Where supply cables enter a cabinet, a removable steel guard covers the live lugs. Two tabs on the cabinet's steel floor hold its lower corners. Datum: middle of the cabinet, door face y 0, top of the floor z 0; mm.

- The guard's back lies at y 46. Its M5 screws go in from the front at x ±345, z 88.
- The cable entry plate ends at x ±325, and the rack's uprights begin at x ±366. The tab stands between them.
- A push of 100 N on the middle of the guard puts about 25 N on each tab, rearward at the screw. The tab mustn't stay bent.
- The guard is earthed through these screws, so the tab must conduct to the floor.
- Nobody can reach behind to hold a nut.
- 400 tabs a year.

An angle folded from 4 mm S235 steel sheet is enough for a push on the guard's middle. It also bears one at the guard's lower corner, but whether the floor does is still to be tested. The angle's upright leg is 100 mm high and its foot 30 mm deep, welded to the floor, which also makes the earth path. At 30 mm wide it stands 5 mm from the entry plate and 6 mm from the upright.

The fold is the tab's weakest place. The screw pushes 80 mm above it: 25 × 80 = 2,000 N mm on 80 mm³, or 25 MPa. S235 yields at 235 MPa or more, so the tab springs back. The same push right at one tab puts nearly all 100 N on it: 100 × 80 = 8,000 N mm, or 100 MPa, and it still springs back. A tab of 2 mm DC01, which may yield at 140 MPa, would stay bent: 100 × 84 = 8,400 N mm on 20 mm³ makes 420 MPa. A push close to one tab is still to be tested, since the floor's thinner sheet bends with it.

The M5 thread is in the tab, since no nut can be held. The 4 mm sheet holds five turns without a collar, where 2 mm would have two and a half.

The hole is drilled before folding. The tab is powder coated with the frame, but its thread is masked, because the guard's earth current passes there.

The model, in OpenSCAD:

```openscad
// Guard tab. Its origin is the middle of its front face, at the top of the floor:
// x ±345, y 46, z 0 in the cabinet.

$fn = 96;

FRAME = 2;  // the floor's sheet
TAB_SHEET = 4;  // S235; 2 mm would stay bent after a push at the guard's lower corner
BEND_RADIUS = TAB_SHEET;
FLOOR_UNDER = 100;
FLOOR_TOP = FLOOR_UNDER + FRAME;
GUARD_TAB = 30;
BAY = 280;
FIRST_LEVEL = 400;
INCOMER_LEVEL = FIRST_LEVEL - BAY;
APRON_HOLE_Z = -15;
GUARD_OVER_SILL = 85;
THREAD = 5;
eps = 0.01;

screw = INCOMER_LEVEL + APRON_HOLE_Z + GUARD_OVER_SILL - FLOOR_TOP;

function arc(r, centre, from, to, steps = $fn / 4) =
    [for (i = [0 : steps])
        let (a = from + (to - from) * i / steps)
        centre + r * [cos(a), sin(a)]];

// The section of sheet folded square at the corner, drawn in (y, z).
module folded(t, height, depth, radius) {
    centre = [radius + t, radius + t];
    polygon(concat(
        [[0, height]],
        arc(radius + t, centre, 180, 270),
        [[depth, 0], [depth, t]],
        arc(radius, centre, 270, 180),
        [[t, height]]
    ));
}

difference() {
    rotate([90, 0, 90])
        linear_extrude(GUARD_TAB, center = true)
            folded(TAB_SHEET, screw + 12, GUARD_TAB, BEND_RADIUS);

    // Tapped hole
    translate([0, -eps, screw])
        rotate([-90, 0, 0])
            cylinder(h = TAB_SHEET + 2 * eps, d = THREAD);
}
```
